Forty times a year we bolt a lifting ram to the underside of a welded box frame. This part gives the bolts their hold inside the box, which is closed above, so nobody can reach in with a spanner.

All sizes are from the ram's axis. The ram's barrel, 273 mm across, passes up through a 279 mm hole in the frame's 20 mm sole. Eight M30 bolts of grade 10.9 come up through the sole on a 420 mm circle, and stand 36 mm above it when tight. The frame's outer webs are 242 mm from the axis on two sides. The ram pushes the frame up with as much as 153 kN, straight into the sole. The bolts keep the joint closed when the carrier brakes and when the ram hangs from the frame.

Loose nuts are out, since nobody can hold them in the closed box. The threads must be fixed to the frame, and one ring for all eight also stiffens the sole round its large hole.

The ring is flame-cut from 40 mm S355, then drilled and tapped M30 right through, and welded on the sole. The bolts engage over 36 mm, or 1.2 diameters, which suits grade 10.9 bolts in this softer steel. The other 4 mm keep their tips inside the ring.

Outside it measures 480 mm, which leaves 2 mm to the outer webs and 15 mm of steel outside each thread. The 279 mm bore follows the hole in the sole, 3 mm clear of the barrel all round.

CAD program (CadQuery, mm):

```python
"""Collar ring."""

import cadquery as cq

COLLAR_SEAT_D = 480
COLLAR_PCD = 420
BARREL_D = 273
PAD_RING_T = 40

result = (
    cq.Workplane("XY")
    .circle(COLLAR_SEAT_D / 2)
    .circle((BARREL_D + 6) / 2)
    .extrude(PAD_RING_T)
    .faces(">Z")
    .workplane(origin=(0, 0, PAD_RING_T))
    .polarArray(COLLAR_PCD / 2, 0, 360, 8)
    .hole(30)
)
```
